All cables of a robot rise through its hollow waist and twist as it turns. Something must hold their upper end close to the waist axis, from a post that stands beside it.

- Datum: the waist axis, and the post's flat upright face, which is parallel to the axis and 16 mm to one side of it.
- The post's edge is 250 mm from the axis. It has two M10 threads, 18 mm deep, level with each other at 275 and 322 mm.
- A bought block clamp holds the cables. Its foot is 85 × 30 mm and lies in the plane of the post's face, on the post's side, centred on the axis. Its two M10 screws are 60 mm apart in a level line and reach 10 mm past the foot.
- Load: 20 N of cable, and 300 N in any direction when somebody hauls on it.
- 100 pieces a year.

Post face and clamp foot lie in one plane, so a flat bar does the job without a bend. It is laser-cut from 12 mm S355, 385 × 40 mm, and stands on edge.

The thickness lets the clamp's screws thread straight into the bracket: two M10 holes 30 mm either side of the axis take their 10 mm. Two 11 mm holes at 275 and 322 mm fix it to the post.

The worst pull is square to the plate. At the first screw hole it gives 300 N × 275 mm = 82,500 N mm on a net section of 29 × 12 mm, or 118 MPa. Downward, with the cable's weight added, the 40 mm depth keeps the stress there to 28 MPa. The end runs 45 mm past the axis and so backs the whole clamp. Corners have an 8 mm radius.

CAD program (FreeCAD, mm):

```python
"""Loom bracket, drawn lying flat: z = 0 is the side that meets the post's face, x runs from the waist axis toward the post, and the axis lies along y at z = -16."""

import FreeCAD as App
import Part
from FreeCAD import Vector

CLEAR = {3: 3.4, 4: 4.5, 5: 5.5, 6: 6.6, 8: 9, 10: 11, 12: 13.5, 16: 17.5, 20: 22}  # ISO 273

LOOM_BRACKET = (-45, 340, -20, 20, 8)  # x0, x1, y0, y1, r
LOOM_BRACKET_T = 12
LOOM_CLAMP_SCREWS = [(-30, 0), (30, 0)]
LOOM_SCREWS = [(275, 0), (322, 0)]
LOOM_THREADS = (10, LOOM_CLAMP_SCREWS)  # clamp screws, tapped through


def drilled_plate(outline, t, *holes):
    """A flat piece from an outline and sets of holes (diameter, points)."""
    x0, x1, y0, y1, r = outline
    plate = Part.makeBox(x1 - x0, y1 - y0, t, Vector(x0, y0, 0))
    corners = [e for e in plate.Edges if e.BoundBox.ZLength > t / 2]
    plate = plate.makeFillet(r, corners)
    drills = [Part.makeCylinder(d / 2, t + 2, Vector(x, y, -1)) for d, points in holes for x, y in points]
    return plate.cut(drills)


bracket = drilled_plate(LOOM_BRACKET, LOOM_BRACKET_T, (CLEAR[10], LOOM_SCREWS), LOOM_THREADS)

result = bracket
Part.show(result)
```
